Fingers must be kept out of a balancer's head, where a carriage runs up and down between two upright plates, each 10 mm thick and 130 mm apart. Measured from the boom's pivot, the plates' rear edges lie at 247 mm and their lower edges 185 mm down, joined by a 25 mm corner radius; a cylinder seat, flush with the rear edges, closes the head from 176 to 190 mm up, and a bearing housing ends 65 mm behind the pivot. M4 threads stand in the middle of the plates' edges, at heights of 160 and −120 mm behind and 100 mm behind the pivot below; the guard carries no load beyond a knock, lives in coolant mist, and 60 are made a year.

One sheet can close the back and the underside together. It is 1.5 mm DC01, laser cut and painted, 150 mm wide to cover both plates' edges.

The heel is rolled to the plates' own 25 mm radius, so the sheet lies on the edges all the way round and leaves no gap at the corner. The back reaches up to the top of the cylinder seat, and the foot ends 2 mm behind the bearing housing.

Six holes take the M4 screws. They are 5.5 mm wide, because a rolled sheet doesn't repeat as closely as the tapped plates. Hands meet the edges when the guard comes off, so they are broken by 0.3 mm.

CAD program (CadQuery, mm):

```python
"""Head guard. Its back lies on z = 0; x runs down from the cylinder's seat, round the plates' heel."""

import cadquery as cq

M5_CLEAR = 5.5  # clearance hole
SHEET_BREAK = 0.3
SIDES = (-1, 1)
HEAD_GAP = 130
PLATE_T = 10
PLATE_REAR = 247
PLATE_BOTTOM = -185
PLATE_STEP = 190
PLATE_HEEL_R = 25
GUARD_T = 1.5
GUARD_END = HEAD_GAP / 2 + 2
GUARD_W, GUARD_L, GUARD_FOOT = HEAD_GAP + 2 * PLATE_T, PLATE_STEP - PLATE_BOTTOM + GUARD_T, PLATE_REAR + GUARD_T - GUARD_END
GUARD_REAR_SCREWS, GUARD_FOOT_SCREW = (160, -120), 100  # heights over the boom's pivot, and the distance behind it


def bent_sheet(length, height, thick, radius, width):
    """A sheet bent to an L, its section in the xz plane, its back on z = 0."""
    bend = radius + thick
    return (
        cq.Workplane("XZ")
        .moveTo(0, 0)
        .lineTo(length - bend, 0)
        .tangentArcPoint((length, bend), relative=False)
        .lineTo(length, height)
        .lineTo(length - thick, height)
        .lineTo(length - thick, bend)
        .tangentArcPoint((length - bend, thick), relative=False)
        .lineTo(0, thick)
        .close()
        .extrude(width / 2, both=True)
    )


edges = [side * (HEAD_GAP + PLATE_T) / 2 for side in SIDES]

guard = (
    bent_sheet(GUARD_L, GUARD_FOOT, GUARD_T, PLATE_HEEL_R, GUARD_W)
    .faces("|Y or <X or >Z")
    .edges()
    .filter(lambda edge: edge.Length() > 2 * GUARD_T)
    .chamfer(SHEET_BREAK)
)

rear_holes = (
    cq.Workplane("XY")
    .pushPoints([(PLATE_STEP - height, y) for height in GUARD_REAR_SCREWS for y in edges])
    .circle(M5_CLEAR / 2)
    .extrude(GUARD_T)
)
foot_holes = (
    cq.Workplane("YZ", origin=(GUARD_L, 0, 0))
    .pushPoints([(y, PLATE_REAR + GUARD_T - GUARD_FOOT_SCREW) for y in edges])
    .circle(M5_CLEAR / 2)
    .extrude(-GUARD_T)
)

result = guard.cut(rear_holes).cut(foot_holes)
```
